We need the upper plate of a hexacopter's hub, 500 a year. Datum is the hub's centre, x forward.

Six hinge blocks stand under it, each 32 mm along its arm and 27 wide, with M2.5 threads on 25 × 22 mm. Their centres lie 71.5 mm out at 90° and 270°, and 111.5 mm out at 30°, 150°, 210° and 330°. In flight each presses inward, in the plate's plane, with up to 340 N. A second plate below takes the pull.

On top go:
- a flight controller at the centre, M3 on squares of 30.5 to 45 mm
- a compass mast at any of (±61.5, ±65.5): 13 mm shaft, M3 on squares of 20 to 25 mm
- a small camera at x = 104, M2.5 on a 30 mm square

Under each mast place, four leg screws on a 25 mm square need a 2 mm key from above. Leads come up round the controller, and loose gear is strapped on. Crews must see which way is forward. Carbon sheet is not available.

The load is a push in the plane: half of 340 N on a 6.5 × 1.2 mm strip beside a window is 22 MPa. Buckling matters more than strength, so stiffness counts, and it should be proved by test. I take 7075-T6, routed and anodised; 500 a year doesn't justify a press tool.

The outline is 243 × 177 mm. Its corners are cut square to the arms, 17 mm beyond each block's centre, and its sides are bowed between them.

Diagonal slots 3.2 mm wide take every controller square from 30.5 to 45 mm. The mast's slots cover 20 to 25 mm, so their outer ends lie right over the leg screws and let the key through.

Large windows ahead of, behind and beside the controller pass the leads. Rows of strap slots, most of them 3 mm wide, fill the ends and sides. An arrow cut through the front shows forward and can't wear off. But it lies at x = 95 to 116, inside the camera's screw square, so a fitted camera hides it. A second arrow, 15 mm long and 10 mm wide, is therefore cut with its middle at (97, 26), where a camera up to 41 mm wide leaves it in sight. It keeps nearly 4 mm of plate to the slots ahead and behind. Inside corners are at least 1.5 mm radius, for the router.

The model, in CadQuery:

```python
"""Top plate."""

import math
import cadquery as cq

M25, M3 = 2.5, 3.0
CLEAR = {M25: 2.7, M3: 3.2}
ROUTER_R = 1.5  # smallest inside corner of a plate
TOP_T = 1.2
ARM_ANGLES = (30, 90, 150, 210, 270, 330)
CORNER_R, SIDE_R = 111.5, 71.5  # hub centre to the middle of a fork's screws
HUB_RIM = 17.0  # plate edge beyond that middle
HUB_HALF_L, HUB_CUT, HUB_CORNER_R = 121.5, 16.5, 6.0
HINGE_WINDOW = (19.0, 12.0)
CENTRE_D = 19.0
STRAP_W = 3.0
FRONT_STRAPS = ((58.5, 100), (67, 106), (75.5, 98), (84, 88))  # x, length
REAR_STRAPS = ((-88, 58), (-96.5, 66), (-104.5, 76), (-112.5, 84))
LONG_STRAPS = ((39.5, -86, -19), (46.5, -82, -19))  # y, from x, to x
SIDE_STRAP_X, SIDE_STRAP_L = 32.5, 27.0
SIDE_STRAPS = ((53.5, 3), (60.5, 3), (67.5, 3), (76.5, 6))  # y, width
POINTED_WINDOWS = ((14, 31, 48.5), (-14, -31, -42))  # x of tip, shoulders and back
POINTED_HALF_W, WINDOW_R = 15.0, 3.0
SIDE_WINDOW_W, SIDE_WINDOW_Y, SIDE_WINDOW_R = 25.0, (23, 50), 8.0
CONTROLLER_SQUARES = (30.5, 45.0)  # standard flight controller and distribution board patterns
DAMPER_HOLE, DAMPER_D = (43.5, 27.5), 4.0
LEAD_SLOTS, LEAD_SLOT = ((35.5, 34), (110.5, 33)), (19.0, 5.0)
MAST_D, MAST_SQUARES = 13.0, (20.0, 25.0)  # folding compass mast, over each leg: a key reaches the leg screws through its slots
CAMERA_X, CAMERA_SQUARE = 104.0, 30.0
ARROW_X, ARROW_NECK, ARROW_SHAFT, ARROW_HEAD = (95, 116), 105.0, 4.0, 20.0  # shows which way is forward
SIDE_ARROW = 26.0, (89.5, 105), 97.0, 14.0  # y, tail and tip, neck, head before rounding: in sight beside a fitted camera
FORK_SCREWS = (25.0, 22.0)
LEG_X = 61.5
LEG_Y = 67.0
SOCKET_SHIFT = -1.5
MAST_AT = (LEG_X, LEG_Y + SOCKET_SHIFT)
SIGNS = (1, -1)


def is_side(angle):
    return angle % 180 == 90


def hinge_at(angle):
    """A fork's place in the plan of the hub."""
    return cq.Workplane("XY").transformed(rotate=(0, 0, angle)).center(SIDE_R if is_side(angle) else CORNER_R, 0)


def both_sides(x, y):
    return [(x, y), (x, -y)]


def all_quarters(x, y):
    return [(sx * x, sy * y) for sx in SIGNS for sy in SIGNS]


def hub():
    """Bowed sides and ends, corners cut square to the arms, with the forks' windows and screw holes."""
    a = math.radians(ARM_ANGLES[0])
    reach = CORNER_R + HUB_RIM
    (end_x, end_y), (side_x, side_y) = [
        (reach * math.cos(a) - t * math.sin(a), reach * math.sin(a) + t * math.cos(a)) for t in (-HUB_CUT, HUB_CUT)
    ]
    body = (
        cq.Workplane("XY")
        .moveTo(end_x, -end_y)
        .threePointArc((HUB_HALF_L, 0), (end_x, end_y))
        .lineTo(side_x, side_y)
        .threePointArc((0, SIDE_R + HUB_RIM), (-side_x, side_y))
        .lineTo(-end_x, end_y)
        .threePointArc((-HUB_HALF_L, 0), (-end_x, -end_y))
        .lineTo(-side_x, -side_y)
        .threePointArc((0, -SIDE_R - HUB_RIM), (side_x, -side_y))
        .close()
        .extrude(TOP_T)
        .edges("|Z")
        .fillet(HUB_CORNER_R)
    )
    window = cq.Sketch().rect(*HINGE_WINDOW).vertices().fillet(ROUTER_R)
    for angle in ARM_ANGLES:
        body = body.cut(hinge_at(angle).placeSketch(window).extrude(TOP_T))
        body = body.cut(
            hinge_at(angle)
            .rect(*FORK_SCREWS, forConstruction=True)
            .vertices()
            .circle(CLEAR[M25] / 2)
            .extrude(TOP_T)
        )
    return body.pushPoints([(0, 0)]).circle(CENTRE_D / 2).cutThruAll()


plate = hub()

# strap and tie slots
for x, length in FRONT_STRAPS + REAR_STRAPS:
    plate = plate.pushPoints([(x, 0)]).slot2D(length, STRAP_W, 90).cutThruAll()
for y, x0, x1 in LONG_STRAPS:
    plate = plate.pushPoints(both_sides((x0 + x1) / 2, y)).slot2D(x1 - x0, STRAP_W).cutThruAll()
for y, width in SIDE_STRAPS:
    plate = plate.pushPoints(all_quarters(SIDE_STRAP_X, y)).slot2D(SIDE_STRAP_L, width).cutThruAll()
for at in LEAD_SLOTS:
    plate = plate.pushPoints(both_sides(*at)).slot2D(*LEAD_SLOT, 90).cutThruAll()

# lead windows ahead of and behind the controller
for tip, shoulder, back in POINTED_WINDOWS:
    h = POINTED_HALF_W if back > 0 else -POINTED_HALF_W
    pointed = (
        cq.Sketch()
        .polygon([(tip, 0), (shoulder, -h), (back, -h), (back, h), (shoulder, h), (tip, 0)])
        .vertices()
        .fillet(WINDOW_R)
    )
    plate = plate.cut(cq.Workplane("XY").placeSketch(pointed).extrude(TOP_T))

# and beside it
inner, outer = SIDE_WINDOW_Y
beside = (
    cq.Sketch()
    .rect(SIDE_WINDOW_W, outer - inner)
    .vertices("<Y")
    .fillet(SIDE_WINDOW_R)
    .reset()
    .vertices(">Y")
    .fillet(WINDOW_R)
)
side_window = cq.Workplane("XY", origin=(0, (inner + outer) / 2, 0)).placeSketch(beside).extrude(TOP_T)
plate = plate.cut(side_window).cut(side_window.mirror("XZ"))

# seats of the controller, the compass mast and a camera
for centres, (small, large) in (([(0, 0)], CONTROLLER_SQUARES), (all_quarters(*MAST_AT), MAST_SQUARES)):
    for x, y in centres:
        plate = plate.cut(
            cq.Workplane("XY", origin=(x, y, 0))
            .polarArray((small + large) / math.sqrt(8), 45, 360, 4)
            .slot2D((large - small) / math.sqrt(2) + CLEAR[M3], CLEAR[M3])
            .extrude(TOP_T)
        )
plate = (
    plate.pushPoints(all_quarters(*MAST_AT))
    .circle(MAST_D / 2)
    .cutThruAll()
    .pushPoints(all_quarters(*DAMPER_HOLE))
    .circle(DAMPER_D / 2)
    .cutThruAll()
    .pushPoints([(CAMERA_X + x, y) for x, y in all_quarters(CAMERA_SQUARE / 2, CAMERA_SQUARE / 2)])
    .circle(CLEAR[M25] / 2)
    .cutThruAll()
)

for mid, (tail, tip), neck, head in ((0, ARROW_X, ARROW_NECK, ARROW_HEAD), SIDE_ARROW):
    half = [(tail, ARROW_SHAFT / 2), (neck, ARROW_SHAFT / 2), (neck, head / 2)]
    points = [(x, mid - y) for x, y in half] + [(tip, mid)] + [(x, mid + y) for x, y in half[::-1]]
    arrow = (
        cq.Sketch()
        .polygon(points + points[:1])
        .vertices("<X or >X or <Y or >Y")
        .fillet(ROUTER_R)
    )
    plate = plate.cut(cq.Workplane("XY").placeSketch(arrow).extrude(TOP_T))

result = plate
```
